- Front cover of a cabinet's valve bay, pulled off by one hand without tools.
- Datum: middle of the lower edge on the outer face, y up.
- Stands on two foot plates at y = 0. The cabinet is 540 mm wide, and the seam to the next panel lies at y = 730 mm.
- Held by four magnets of 10 N, at x = ±212 mm, y = 95 and 595 mm. Each pulls on a small steel plate that one M3 screw fixes to the panel's back; no screw may show in front.
- A closed cup, 80 × 45 mm inside, sits behind the panel with its middle at y = 611 mm. Fingers must hook about 20 mm down behind the panel there.
- Occasional splashes from inside.
- Make 40 a year.

The panel carries nothing but itself, so I rout it from 10 mm PP sheet: 540 × 729.5 mm, ending 0.5 mm below the seam. It weighs 540 × 729.5 × 10 mm³ × 0.9 g/cm³ = 3.5 kg, which one hand can manage.

The grip is a slot in the upper part of the cup, its middle at y = 621 mm. It measures 78 × 23 mm, and 80 × 25 mm at the face, where a 1 mm chamfer runs round it. Below the slot the cup leaves some 20 mm for the fingertips.

Pulled there, the panel tips about its lower edge. The magnets resist with 20 × 595 + 20 × 95 N mm, so it takes about 22 N.

The steel plates' screws go into blind M3 threads from behind, 7.2 mm deep. The drilled core stops 2 mm short of the front face, which stays whole.

The model, in build123d:

```python
"""Lower panel."""

from build123d import *

WIDTH = 540
SEAM = 800  # floor to the fascia's lower edge
SKIRT = 70  # floor to the cabinet's lower edge
SHEET = 10
EDGE = 1  # chamfer round the panels
JOINT = 0.5  # gap between panels
BLIND_TAP = 7.2  # in a panel
PULL_W = 80
PULL_H = 25
PULL_R = 5
PULL_DOWN = 109
TUBE = 40
CATCH_ZS = (165, 665)
CATCH_W = 16
INSIDE = WIDTH / 2 - SHEET
CATCH_X = INSIDE - TUBE - CATCH_W / 2
PITCH = {3: 0.5, 4: 0.7, 5: 0.8, 6: 1, 8: 1.25, 10: 1.5, 12: 1.75}
CORE = {3: 2.5, 4: 3.3, 5: 4.2, 6: 5, 8: 6.8, 10: 8.5, 12: 10.2}
PX, NX, PY, NY, PZ, NZ = (1, 0, 0), (-1, 0, 0), (0, 1, 0), (0, -1, 0), (0, 0, 1), (0, 0, -1)
SIDES = (-1, 1)
CUT = Mode.SUBTRACT


def at(x, y, z=0, way=PZ):
    """A place whose z points along way; on an upright face its y points up."""
    return Location(Plane((x, y, z), x_dir={PX: PY, NX: NY, PY: NX}.get(way, PX), z_dir=way))


def spots(points, z=0, way=PZ):
    return [at(x, y, z, way) for x, y in points]


def on(frame, places):
    return [frame * place for place in places]


STRIKE_HOLES = [(side * CATCH_X, z) for side in SIDES for z in CATCH_ZS]


def block(x0, x1, y0, y1, z0, z1, mode=Mode.ADD):
    with Locations(((x0 + x1) / 2, (y0 + y1) / 2, (z0 + z1) / 2)):
        Box(abs(x1 - x0), abs(y1 - y0), abs(z1 - z0), mode=mode)


def slab(w, h, z0, z1, r=0, centre=(0, 0), mode=Mode.ADD):
    """A rectangle with corner radius r, from z0 to z1."""
    with BuildSketch(Plane((*centre, z0))) as outline:
        RectangleRounded(w, h, r) if r else Rectangle(w, h)
    extrude(outline.sketch, z1 - z0, mode=mode)


def drill(places, d, depth):
    with Locations(*places):
        Cylinder(d / 2, depth, align=(Align.CENTER, Align.CENTER, Align.MAX), mode=CUT)


def tap(places, m, depth):
    """Blind tapped holes."""
    drill(places, m, depth)
    drill(places, CORE[m], depth + 1.5 * PITCH[m])


def break_edges(part, size, end=-1):
    """Chamfers all edges of the top face, or with end=0 of the bottom face."""
    chamfer(part.edges().group_by(Axis.Z)[end], size)


with BuildPart() as part:
    block(-WIDTH / 2, WIDTH / 2, 0, SEAM - SKIRT - JOINT, -SHEET, 0)
    slab(PULL_W - 2 * EDGE, PULL_H - 2 * EDGE, -SHEET, 0, PULL_R, (0, SEAM - SKIRT - PULL_DOWN), CUT)
    break_edges(part, EDGE)
    seats = on(Pos(0, -SKIRT), spots(STRIKE_HOLES, -SHEET, NZ))
    tap(seats, 3, BLIND_TAP)

result = part.part
```
